Four cables, none thicker than 6 mm, run inside this link between a robot's elbow and its wrist, and paint and air hoses run outside, to be clamped at two places 270 mm apart. The reducer's face at the rear has a 90 mm recess, 5 mm deep, with twelve M6 threads on a 112 mm circle and a 6 mm dowel 56 mm off the axis; the wrist's face, 479 mm further on, has a 90 mm recess, 6 mm deep, with eight M8 threads on a 124 mm circle and a 6 mm dowel 62 mm off the axis. Both dowels stand at the top, midway between two threads. The gauge that sets the forearm's roll to zero needs a 6 mm hole, 6 mm deep, in the link's rim 7.5 mm in front of the reducer's face, a quarter turn from the dowel, on the left as seen from the elbow. At worst it takes 1,900 N m of bending and 400 N m of twist; it hangs in paint mist, every kilogram loads the joints behind it, and 300 a year are needed.

Low weight and a hollow middle call for an aluminium tube with flanges. Casting it in A356 gives shank, flanges and hose bosses in one piece, with no weld to soften the metal; sand moulds suit 300 a year. Both ends are then turned.

The shank is 90 mm outside with a 74 mm bore. Its section modulus is about 38,900 mm³, so 1,900 N m gives 49 MPa, against some 165 that the aged alloy bears. The cables have far more room than they need.

The flanges are 130 by 15 mm at the rear and 146 by 18 mm in front. All screws go in from the shank's side, so next to the flanges the shank is limited to 99 and 105 mm, which leaves the heads free; from there it tapers to 90. Short spigots centre both joints. Two cross bosses below the tube take an M6 hose clamp on each side.

CAD program (build123d, mm):

```python
"""Forearm tube. z runs toward the wrist from the elbow's axis, so that the reducer's face lies at z = 241; x points down."""

import functools
import math
from typing import NamedTuple
from build123d import *

FIT = 0.04  # a spigot is so much under its pilot bore
LEAD_IN = 0.8
DOWEL_D, DOWEL_LENGTH = 6, 16
GAUGE = 6  # diameter and depth of the hole for the gauge that sets the forearm's roll to zero
PITCHES = {2.5: 0.45, 3: 0.5, 4: 0.7, 5: 0.8, 6: 1, 8: 1.25, 10: 1.5, 12: 1.75}
CLEARANCE = {3: 3.4, 4: 4.5, 5: 5.5, 6: 6.6, 8: 9, 10: 11, 12: 13.5}  # ISO 273
HEADS = {3: (5.5, 2.5), 4: (7, 3), 5: (8.5, 4), 6: (10, 5), 8: (13, 6), 10: (16, 8), 12: (18, 10)}  # ISO 4762: head, key
UP, DOWN = Rot(0, 0, 0), Rot(180, 0, 0)  # z toward the wrist, and toward the elbow
NEAR, FAR = Rot(90, 0, 0), Rot(-90, 0, 0)
CENTRE = [(0, 0)]


def polar(radius, angle):
    return radius * math.cos(math.radians(angle)), radius * math.sin(math.radians(angle))


def circle(count, diameter, start=0):
    """The spots of a bolt circle."""
    return [polar(diameter / 2, start + 360 * k / count) for k in range(count)]


def stepped(*run):
    """The corners (diameter, z) of a stepped shaft or bore, from z, diameter, z, diameter, ..., z."""
    return [(run[k], z) for k in range(1, len(run), 2) for z in (run[k - 1], run[k + 1])]


class Round(NamedTuple):
    """A body of revolution about z: the corners of its outside and of its bore. Square outer edges are chamfered."""

    outside: list
    inside: list = ()
    edge: float = 0.5

    def contours(self):
        inside = list(self.inside) or [(0, self.outside[0][1]), (0, self.outside[-1][1])]
        return self.broken([inside[0], *self.outside, inside[-1]], 1), self.broken([self.outside[0], *inside, self.outside[-1]], -1)

    def broken(self, path, side):
        corners = []
        for (d0, z0), (d, z), (d1, z1) in zip(path, path[1:], path[2:]):
            before, after = Vector((d - d0) / 2, z - z0), Vector((d1 - d) / 2, z1 - z)
            if d and self.edge and abs(before.dot(after)) < 1e-6 and side * before.cross(after).Z > 0:
                size = min(self.edge, 0.4 * before.length, 0.4 * after.length)
                corners += [(d + 2 * v.X, z + v.Y) for v in (before.normalized() * -size, after.normalized() * size)]
            else:
                corners.append((d, z))
        return corners

    def section(self):
        outside, inside = self.contours()
        with BuildSketch(Plane.XZ) as half:
            Polygon(*[(d / 2, z) for d, z in dict.fromkeys(outside + inside[::-1])], align=None)
        return half.sketch


class Holes(NamedTuple):
    """Like holes in one face. The z of place points out of the face; kind is drill, tap, ream, bore or pocket."""

    place: Location
    spots: list
    d: float
    depth: float
    kind: str = "drill"
    through: bool = False
    sink: tuple = ()  # counterbore: diameter, depth
    pitch: float = 0
    drilled: float = 0  # depth of the hole drilled for a tap or a reamer

    @property
    def core(self):
        return round(self.d - (0.2 if self.kind == "ream" else self.pitch) + 1e-3, 1)

    def seats(self):
        """Where the heads of the screws bear."""
        return [self.place * Pos(x, y, -self.sink[1] if self.sink else 0) for x, y in self.spots]

    def cutter(self):
        floor = -self.depth - 0.5 * self.through
        corners = stepped(-self.drilled, self.core, floor) if self.drilled > self.depth else []
        if self.sink:
            corners += stepped(floor, self.d, -self.sink[1], self.sink[0], 0.5)
        elif self.kind == "bore":
            corners += [(self.d, floor), (self.d, -LEAD_IN), (self.d + 2 * LEAD_IN + 1, 0.5)]
        else:
            corners += stepped(floor, self.d, 0.5)
        with BuildPart() as tool:
            revolve(Round(corners, edge=0).section(), Axis.Z)
        return tool.part


def tapped(place, spots, d, depth, through=False, pitch=0, drilled=0):
    pitch = pitch or PITCHES[d]
    return Holes(place, spots, d, depth, "tap", through, (), pitch, drilled or (depth if through else depth + 3 * pitch))


def passing(place, spots, thread, depth, sink=0):
    """Clearance holes for cap screws, counterbored so deep."""
    return Holes(place, spots, CLEARANCE[thread], depth, "drill", True, (HEADS[thread][0] + 1, sink) if sink else ())


def dowel_hole(place, spot, depth=DOWEL_LENGTH / 2 + 1):
    return Holes(place, [spot], DOWEL_D + 0.2, depth)


def gauge_hole(place):
    return Holes(place, CENTRE, GAUGE, GAUGE, "ream", drilled=GAUGE + 0.6)


def z_at(z):
    return Pos(0, 0, z)


OUTPUT_4_FACE = 241
TUBE_D, TUBE_BORE, TUBE_SPIGOT, TUBE_END = 90, 74, 90, 720
TUBE_REAR_FLANGE, TUBE_FRONT_FLANGE = (130, 15), (146, 18)
TUBE_NECKS = (290, 663)
TUBE_INNER_FACES = OUTPUT_4_FACE + TUBE_REAR_FLANGE[1], TUBE_END - TUBE_FRONT_FLANGE[1]
TUBE_SHANK = stepped(TUBE_INNER_FACES[0], 99, TUBE_INNER_FACES[0] + 4) + stepped(TUBE_NECKS[0], TUBE_D, TUBE_NECKS[1]) + stepped(TUBE_INNER_FACES[1] - 4, 105, TUBE_INNER_FACES[1])
TUBE = Round(
    stepped(OUTPUT_4_FACE - 4, TUBE_SPIGOT - FIT, OUTPUT_4_FACE, TUBE_REAR_FLANGE[0], TUBE_INNER_FACES[0])
    + TUBE_SHANK
    + stepped(TUBE_INNER_FACES[1], TUBE_FRONT_FLANGE[0], TUBE_END, TUBE_SPIGOT - FIT, TUBE_END + 5),
    edge=LEAD_IN,
)
TUBE_BOSS_AT, TUBE_BOSS = (358, 628), (38, 24, 76)  # for hose clamps: depth below the axis, less 2; diameter, which is 25 in the middle and 22 at the ends; length
TUBE_REAR_SPOTS, TUBE_FRONT_SPOTS = circle(12, 112, 15), circle(8, 124, 22.5)
TUBE_REAR_DOWEL, TUBE_FRONT_DOWEL = (-56, 0), (-62, 0)
TUBE_REAR_BOLTS = passing(z_at(TUBE_INNER_FACES[0]), TUBE_REAR_SPOTS, 6, TUBE_REAR_FLANGE[1])
TUBE_FRONT_BOLTS = passing(z_at(TUBE_INNER_FACES[1]) * DOWN, TUBE_FRONT_SPOTS, 8, TUBE_FRONT_FLANGE[1])
TUBE_DOWEL_HOLES = [dowel_hole(z_at(OUTPUT_4_FACE) * DOWN, TUBE_REAR_DOWEL), dowel_hole(z_at(TUBE_END), TUBE_FRONT_DOWEL)]
TUBE_CLAMP_HOLES = [tapped(Pos(TUBE_BOSS[0] + 2, side * TUBE_BOSS[2] / 2, z) * way, CENTRE, 6, 9) for z in TUBE_BOSS_AT for side, way in ((-1, NEAR), (1, FAR))]
TUBE_ZERO = gauge_hole(Pos(0, TUBE_REAR_FLANGE[0] / 2, OUTPUT_4_FACE + TUBE_REAR_FLANGE[1] / 2) * FAR)


def drill(*groups):
    for holes in groups:
        cutter = holes.cutter()
        with Locations([holes.place * Pos(x, y) for x, y in holes.spots]):
            add(cutter, mode=Mode.SUBTRACT)


def turn(shape, place=UP, mode=Mode.ADD):
    with BuildPart(mode=Mode.PRIVATE) as body:
        revolve(shape.section(), Axis.Z)
    add(body.part.moved(place), mode=mode)


@functools.cache
def tube_skin():
    below, d, length = TUBE_BOSS
    with BuildPart() as skin:
        turn(TUBE)
        for z in TUBE_BOSS_AT:
            turn(Round([(d - 2, -length / 2), (d + 1, 0), (d - 2, length / 2)], edge=0), Pos(below + 2, 0, z) * NEAR)
    return skin.part


with BuildPart() as tube:
    add(tube_skin())
    turn(Round(stepped(OUTPUT_4_FACE - 10, TUBE_BORE, TUBE_END + 10), edge=0), mode=Mode.SUBTRACT)
    drill(TUBE_REAR_BOLTS, TUBE_FRONT_BOLTS, *TUBE_DOWEL_HOLES, *TUBE_CLAMP_HOLES, TUBE_ZERO)

result = tube.part
```
